On a polishing head, an upright air cylinder lifts a sliding carriage through a load cell. Design the link from load cell to carriage; it also has to meet the end buffers.

Work from the carriage's flat back face and the cylinder's axis, which is 7.5 mm behind it. The load cell's top has a 14 mm boss with an M8 thread, 12 mm deep. Four rubber buffers, 20 mm across, stand 52 mm to each side and 17 mm behind the carriage: two come from below and two from above.

A fixed plate lies 30 mm behind the carriage, and guide blocks begin 78 mm to each side. The cylinder pushes with up to 560 N. The carriage is 16 mm thick and can take M6 threads. Inside a closed box; one a year.

One bar across the carriage's back does both jobs: its middle sits on the load cell and its ends run between the buffers. It is milled from 6061-T6, which keeps the lifted weight down.

It is 140 mm long, 8 mm short of the guide blocks at each end, and covers the buffers' full width. A depth of 26 mm leaves 4 mm to the fixed plate and backs nearly the whole of each buffer's face. It is 20 mm high.

A 9 mm hole through the height, on the cylinder's axis, takes an M8 screw down into the load cell. Four sunk M6 screws, 26 and 60 mm to each side, hold the bar to the carriage. On each side they straddle the buffers, where the end blows arrive. The cylinder's force acts only 7.5 mm from the carriage, so it tips the bar with just 560 × 0.0075 = 4.2 N m.

CAD program (build123d, mm):

```python
"""Feed lug. Across the carriage's back: its middle stands on the load cell, and its ends run between the buffers.
The carriage's back face is x = 160, and the cylinder's axis is x = 152.5, y = 0; z runs up, and the load cell's top is z = 8."""

import math
from build123d import *

CLEAR = {4: 4.5, 5: 5.5, 6: 6.6, 8: 9, 10: 11, 12: 13.5, 16: 17.5, 20: 24}
COUNTERBORE = {4: 8, 5: 10, 6: 11, 8: 15, 12: 20, 16: 26}
BLOCK_H = 30
PILOT_L = 4
KNUCKLE_END = 95
TOOL_FLANGE_T = 18
TOOL_GAP = 1
BACK_T = 20
FEED = (-15, 50)
CYLINDER = (45, 58)
CYLINDER_Z = (-204, -74)
CYLINDER_STROKE = 75
PISTON_OUT = 7
FLOATING_JOINT = (22, 27)
LOAD_CELL = (25, 28)
LUG_DEPTH, LUG_HALF, LUG_H, LUG_SCREWS = 26, 70, 20, (-60, -26, 26, 60)
TOOL_FACE = KNUCKLE_END + TOOL_FLANGE_T
BACK_X = TOOL_FACE - PILOT_L + TOOL_GAP
CARRIAGE_X = BACK_X + BACK_T + BLOCK_H
CYLINDER_X = BACK_X + BACK_T + CYLINDER[0] / 2
PISTON_RISE = (CYLINDER_STROKE - sum(FEED)) / 2  # as drawn; at both of the carriage's stops the piston is 5 short of its cap
JOINT_Z = CYLINDER_Z[1] + PISTON_OUT + PISTON_RISE
CELL_Z = JOINT_Z + FLOATING_JOINT[1]
LUG_Z = (CELL_Z + LOAD_CELL[1], CELL_Z + LOAD_CELL[1] + LUG_H)
UP = Location()
MINUS_X = Rot(0, -90, 0)
CUT = Mode.SUBTRACT


def at_z(z, way=UP):
    return Pos(0, 0, z) * way


def block(x, y, z, mode=Mode.ADD):
    """A box between the given extents; a single number stands for plus and minus half of it."""
    x, y, z = (v if isinstance(v, tuple) else (-v / 2, v / 2) for v in (x, y, z))
    with Locations((min(x), min(y), min(z))):
        Box(max(x) - min(x), max(y) - min(y), max(z) - min(z), align=Align.MIN, mode=mode)


def bore(places, *steps, point=False, chamfer_by=0):
    """A stepped hole under each place. A step is (diameter, depth); point ends it in a 118 degree drill's cone."""
    rim = [(0, 0), (steps[0][0] / 2 + chamfer_by, 0)]
    for (d, depth), top in zip(steps, (chamfer_by, *(s[1] for s in steps))):
        rim += [(d / 2, top), (d / 2, depth)][(top == 0):]
    rim.append((0, steps[-1][1] + point * steps[-1][0] / 2 / math.tan(math.radians(59))))
    cutter = Solid.revolve(Face(Wire.make_polygon([(r, 0, -z) for r, z in rim])), 360, Axis.Z)
    with Locations(*places):
        add(cutter, mode=CUT)


def counterbored(places, size, thickness):
    bore(places, (COUNTERBORE[size], size + 0.5), (CLEAR[size], thickness))


CYLINDER_AXIS = Pos(CYLINDER_X, 0, 0)
LUG_HOLES = [Pos(CARRIAGE_X, y, sum(LUG_Z) / 2) * MINUS_X for y in LUG_SCREWS]

with BuildPart() as lug:
    block((CARRIAGE_X - LUG_DEPTH, CARRIAGE_X), 2 * LUG_HALF, LUG_Z)
    counterbored([hole * at_z(LUG_DEPTH) for hole in LUG_HOLES], 6, LUG_DEPTH)
    bore([CYLINDER_AXIS * at_z(LUG_Z[1])], (CLEAR[8], LUG_H))

result = lug.part
```
